Inside an optical plug, light must pass between chips flat on a circuit board and fibres parallel to it. Datum: on the board, midway between two die arrays; x towards the fibres, in mm.

- Arrays at x 0: four lasers at y -0.625 to -1.375 and four photodiodes at y 0.625 to 1.375, pitch 0.25, faces 0.15 above the board, 850 nm.
- Fibre ferrule: face at x 4.0, fibres 1.8 above the board at the same y positions, guide holes 0.7 in diameter at 4.6 pitch.
- Cover chips and bond wires over x -2.8 to 0.2, y ±3.2, 0.5 high, and keep dust out.
- A spring clip pushes on the front at x -4.2, 1.8 up, with about 10 N, and must not ride off upwards.
- Free width 9.7, free height 4.0.
- Up to 85 °C.
- 200,000 a year, aligned once and glued.

One piece should do the lenses, the turn and the guiding, because every joint between them would add an alignment error. It is precision moulded in clear PPSU, which stands the heat.

A 45 degree face above the dies turns the beams. With an index of about 1.64 the critical angle is 37.6 degrees, so the light is reflected totally and no mirror coating is needed.

Small lenses, 0.24 mm across, sit over each die and before each fibre. With a radius of 0.25 mm the die lens focuses at 0.25 / 0.64 = 0.39 mm, close to its 0.37 mm distance. The fibre lenses, radius 0.35 mm, lie in a well 0.6 mm deep.

Two posts, 0.698 mm in diameter, locate the ferrule. A closed room 0.55 mm high covers chips and wires inside 1.0 mm walls. The front leans out by 0.2 mm above the clip's contact line, so the clip snaps in beneath. One slide forms the ferrule side.

The model, in CadQuery:

```python
"""Lens block. Its origin lies on the board, between the two arrays."""

import math
import cadquery as cq

BOARD_END = 30.0
DIE_X = 26.0
DIE_Y = 1.0
LENS_X, LENS_W, LENS_H, LENS_WALL, BEAM_H, BARB = 21.8, 9.0, 3.4, 1.0, 1.8, 0.2
LENSLET_D, DIE_LENS_R, FIBRE_LENS_R = 0.24, 0.25, 0.35  # dies and fibres lie near the foci, for an index of 1.64
DIE_ROOM, POST_L = 0.55, 1.5
WELL_W, WELL_H, WELL_DEPTH = 3.4, 1.0, 0.6
MT_PIN_D = 0.698
MT_PIN_PITCH = 4.6
FIBRE_PITCH = 0.25
SIDES = (-1, 1)
FIBRE_YS = [side * (DIE_Y + (k - 1.5) * FIBRE_PITCH) for side in SIDES for k in range(4)]


def profile(outline, half_width):
    """Extrudes an outline in x and z to both sides of the plug."""
    return cq.Workplane("XZ").polyline(outline).close().extrude(half_width, both=True)


def lenslet(radius):
    depth = math.sqrt(radius ** 2 - LENSLET_D ** 2 / 4)
    return (
        cq.Workplane("XY")
        .sphere(radius)
        .rotate((0, 0, 0), (0, 1, 0), 90)
        .translate((0, 0, -depth))
        .intersect(cq.Workplane("XY").box(2 * LENSLET_D, 2 * LENSLET_D, LENSLET_D, centered=(True, True, False)))
    )


front, face = LENS_X - DIE_X, BOARD_END - DIE_X

# the front overhangs, and the clip snaps in under it
lens = profile([(front, 0), (face, 0), (face, LENS_H), (front - BARB + 0.2, LENS_H), (front - BARB, LENS_H - 0.3),
                (front, BEAM_H + 0.3)], LENS_W / 2 + 1)
# the sides draw in by 1 degree towards the board
top = LENS_W / 2
foot = top - LENS_H * math.tan(math.radians(1))
lens = lens.intersect(
    cq.Workplane("YZ")
    .polyline([(-foot, 0), (foot, 0), (top, LENS_H), (-top, LENS_H)])
    .close()
    .extrude(LENS_W, both=True)
)

# a sealed room for chips, arrays and bond wires
room = LENS_W / 2 - LENS_WALL
lens = lens.cut(
    cq.Workplane("XY", origin=((front + LENS_WALL + 1.0) / 2, 0, 0))
    .rect(1.0 - front - LENS_WALL, 2 * room)
    .extrude(DIE_ROOM, taper=5)
)

# the 45 degree face turns the beams by total reflection
low, rise = BEAM_H - 0.2, LENS_H - BEAM_H
lens = lens.cut(profile([(front + LENS_WALL + 0.1, low), (low - BEAM_H, low), (rise, LENS_H),
                         (front + LENS_WALL, LENS_H)], room - 0.3))

lens = lens.cut(cq.Workplane("XY", origin=(face, 0, BEAM_H)).box(2 * WELL_DEPTH, WELL_W, WELL_H))
posts = (
    cq.Workplane("YZ", origin=(face, 0, BEAM_H))
    .pushPoints([(side * MT_PIN_PITCH / 2, 0) for side in SIDES])
    .circle(MT_PIN_D / 2)
    .extrude(POST_L)
)
lens = lens.union(posts).edges(">X").chamfer(0.12)

# a small lens over each die and one before each fibre
die_lens = lenslet(DIE_LENS_R).rotate((0, 0, 0), (1, 0, 0), 180)
fibre_lens = lenslet(FIBRE_LENS_R).rotate((0, 0, 0), (0, 1, 0), 90)
for y in FIBRE_YS:
    lens = lens.union(die_lens.translate((0, y, DIE_ROOM)))
    lens = lens.union(fibre_lens.translate((face - WELL_DEPTH, y, BEAM_H)))

result = lens
```
